The control panel on a works vehicle's flank is a 2 mm sheet, 470 x 138 mm, with a touch screen and push buttons. People and trolleys brush past it. A frame in front has to guard the screen and clamp the sheet to the vehicle's side.

From the panel's middle:
- Fixing threads are M5, at ±227 across and ±54 up. The screws pass through frame and sheet.
- The screen is 128 x 100 mm, centred 55 to the left, and stands out 5 mm. Six push buttons stand out 5 mm too. The key switch and its three neighbours stand out 11 to 20 mm and need no guard.
- The outermost switch is 29 mm across, at 195 to the left and 30 up or down.
- A gloved finger must reach everything.
- The frame may not stand beyond the sheet's edges.

30 are needed a year.

A trolley must meet the frame before the screen. So I make it from 8 mm S235, which stands 3 mm prouder than the screen and the six push buttons. It is also stiff enough to press the thin sheet flat between four screws that lie 454 mm apart.

It is cut by laser as one flat ring, 470 x 138 mm outside with R4 corners. The rim is 16 mm wide all round, which leaves a window of 438 x 106. That clears the screen by 3 mm above and below, and the outermost switch by 9.5 mm at its side.

The 5.5 mm screw holes are drilled afterwards in a jig. They lie in the middle of the two end rims, with 8 mm to either edge. Square laser-cut front edges can cut people who brush past. So the ring's are chamfered by 1 mm before painting, outside and round the window. The ring gets the vehicle's yellow paint. It needs no bend and no weld.

CAD program (CadQuery, mm):

```python
"""Bezel."""

import cadquery as cq

PANEL = (470, 138)
PANEL_RIM = 16
BEZEL_T = 8
BEZEL_EDGE = 1  # chamfer of the front edges, since people brush past
PANEL_PITCH = (PANEL[0] - PANEL_RIM, PANEL[1] - 30)
CLEAR = {3: 3.4, 4: 4.5, 5: 5.5, 6: 6.6, 8: 9, 10: 11, 12: 13.5, 16: 17.5}

window = (
    cq.Workplane("XY")
    .rect(PANEL[0] - 2 * PANEL_RIM, PANEL[1] - 2 * PANEL_RIM)
    .extrude(BEZEL_T)
    .edges("|Z")
    .fillet(3)
)

bezel = (
    cq.Workplane("XY")
    .rect(*PANEL)
    .extrude(BEZEL_T)
    .edges("|Z")
    .fillet(4)
    .cut(window)
    .faces(">Z")
    .edges()
    .chamfer(BEZEL_EDGE)  # all but the screw holes
    .faces(">Z")
    .workplane(origin=(0, 0, BEZEL_T))
    .rarray(*PANEL_PITCH, 2, 2)
    .hole(CLEAR[5])
)

result = bezel
```
